- Couples a motor's output shaft to an adapter in the winding shaft, with 30 degrees of free play that the control uses to sense landing.
- Datum: the hub's rear face, z = 0; a fixed end cap lies at z = -1.
- Output shaft: steel, six lobes, at z = 0 3.8 mm wide, 20 mm over lobes and 15 over valleys; from there it narrows by 0.3 degrees a side up to its tip at z = 29.
- Retainer barbs: in two opposite valleys, reaching radius 9.2, catching at z = 25.6.
- Gearbox nose: 27.9 mm across, up to z = 1.
- Adapter: two dogs 52 degrees wide, opposite each other, from radius 15.1 out, z = 4.5 to 23.8. The room between them reaches radius 21.5. Then comes a floor with a 29.2 mm bore, z = 23.8 to 26, which must snap on and turn freely.
- 12 Nm both ways; damp, -10 to 60 °C.
- 60,000 a year.

I mould the hub in glass-filled polyamide, which is tough enough for dogs that strike at every reversal.

- **Dogs:** two, each 98 degrees wide, leave 180 − 98 − 52 = 30 degrees of play. They reach radius 20.8 and carry 333 N each, about 3 MPa on the flank. They are cored from behind to keep the walls even.
- **Hooks:** two leaves, 10 mm wide and 1.4 thick, are freed by slits 16 mm deep. They catch the adapter's floor by 0.8 mm and leave it 0.4 mm of end play. Snapping on strains them by about 0.65%, taken as flat strips. Flutes below let the mould reach the barbs.
- **Spline:** its teeth reach in to radius 8.3 at the front, so the retainer catches them by 0.9 mm. They overlap the shaft's lobes by only about 1.5 mm, with rounded corners. This is the hub's weak point and needs a torque test.
- **Recess:** 1.5 mm deep at the rear, it clears the gearbox nose by 0.5 mm.

CAD program (CadQuery, mm):

```python
"""Hub."""

from math import cos, degrees, radians, sin, tan
import cadquery as cq

DRAFT = 0.6
SLOPE = tan(radians(DRAFT))
ADAPTER_Z = 468.5
ADAPTER_L = 41.5
CUP_DEPTH = 20
FLOOR_T, DOG_ANGLE, FREE_PLAY = 2.2, 52, 30
LOBES = 6
LOBE_D = 20
LOBE_W = 3.8
HUB_D, HOOK_W, HOOK_R, HOOK_H = 28.8, 10, 15.4, 2.5
HUB_Z, HUB_L, HUB_BORE, HUB_DOG_R, HOOK_L, HOOK_T = 464, 25.6, 16.8, 20.8, 16, 1.6
HOOK_ANGLE, HOOK_Z = degrees(HOOK_W / (HUB_D / 2)), ADAPTER_Z + ADAPTER_L - CUP_DEPTH + 0.2 - HUB_Z
JOURNAL_D = 28
NOSE_Z = 465
HUB_RECESS = (JOURNAL_D + 2, NOSE_Z + 0.5 - HUB_Z)
WALL = 2


def polar(r, angle):
    return r * cos(radians(angle)), r * sin(radians(angle))


def turned(shape, angle):
    return shape.rotate((0, 0, 0), (0, 0, 1), angle)


def sector(r0, r1, angle, height, middle=0):
    """A piece of a ring, angle wide, with draft: it narrows upward on all sides."""
    inset = SLOPE * height
    ring = (
        cq.Workplane("XZ")
        .polyline([(r0, 0), (r1, 0), (r1 - inset, height), (r0 + inset, height)])
        .close()
        .revolve(360, (0, 0, 0), (0, 1, 0))
    )
    wedge = (
        cq.Workplane("XY")
        .polyline([(0, 0), polar(2 * HUB_DOG_R, 90 - angle / 2), polar(2 * HUB_DOG_R, 90 + angle / 2)])
        .close()
        .extrude(height, taper=DRAFT)
    )
    return turned(ring.intersect(wedge), middle - 90)


def spline(valley_d, play, inset=0):
    """The output shaft's six lobes, with a lobe on +x, drawn inset from their outline."""
    s = cq.Sketch().circle(valley_d / 2 - inset)
    for k in range(LOBES // 2):
        s = s.rect(LOBE_D + 2 * (play - inset), LOBE_W + 2 * (play - inset), angle=k * 360 / LOBES)
    s = s.clean().reset()
    s = s.vertices().filter(lambda v: v.Center().Length > LOBE_D / 2 - 1).fillet(1 - inset).reset()
    return s.vertices().filter(lambda v: v.Center().Length < LOBE_D / 2 - 1).fillet(0.5 + inset).reset()


hook, top = HOOK_ANGLE, HOOK_Z
dog, r = 180 - DOG_ANGLE - FREE_PLAY, HUB_D / 2

p = cq.Workplane(obj=cq.Solid.makeCone(r + SLOPE * HUB_L, r, HUB_L))

# two hollow dogs
for angle in (0, 180):
    p = p.union(sector(r - 1, HUB_DOG_R, dog, top - FLOOR_T - 0.4, angle))
for angle in (0, 180):
    for way in (-1, 1):
        p = p.cut(sector(r, HUB_DOG_R - 2.1, dog / 2 - 11, top - FLOOR_T - 2.5, angle + way * (dog / 4 - 2)))

pocket = cq.Solid.makeCone(1.5, 1.5 - SLOPE * (HUB_L - WALL), HUB_L - WALL)
p = p.cut(
    cq.Workplane("XY")
    .pushPoints([polar((HUB_BORE + HUB_D) / 4, angle + turn) for angle in (-52, 0, 52) for turn in (0, 180)])
    .eachpoint(pocket)
)

bore = (
    cq.Workplane("XY")
    .placeSketch(
        spline(HUB_BORE + 0.3, 0.2),
        spline(HUB_BORE + 0.3, 0.2, SLOPE * HUB_L).moved(cq.Location((0, 0, HUB_L))),
    )
    .loft(ruled=True)
)
p = p.cut(turned(bore, 180 / LOBES))  # with a valley on +x

# slits that free the two hooks
for angle in (90, 270):
    slits = [sector(r - HOOK_T - 1.4, r - HOOK_T, hook + 15, HOOK_L, angle)]
    for way in (-1, 1):
        slits.append(sector(r - HOOK_T - 1.4, r + 2, 7.5, HOOK_L, angle + way * (hook / 2 + 3.75)))
    for slit in slits:
        p = p.cut(slit.mirror("XY").translate((0, 0, HUB_L)))

profile = [(r - HOOK_T + 0.1, HUB_L), (HOOK_R, HUB_L), (HOOK_R, top + 0.7), (r - 0.6, top + HOOK_H), (r - HOOK_T + 0.2, top + HOOK_H)]
barb = cq.Workplane("XZ").polyline(profile).close().revolve(hook - 1, (0, 0, 0), (0, 1, 0))
for angle in (90, 270):
    p = p.union(turned(barb, angle - hook / 2 + 0.5))

# flutes through which the mould reaches the barbs
for angle in (90, 270):
    p = p.cut(sector(r - 0.5, r + 3, hook + 3, top, angle))

p = p.cut(cq.Workplane("XY").circle(HUB_RECESS[0] / 2).extrude(HUB_RECESS[1]))  # room for the gearbox nose

result = p
```
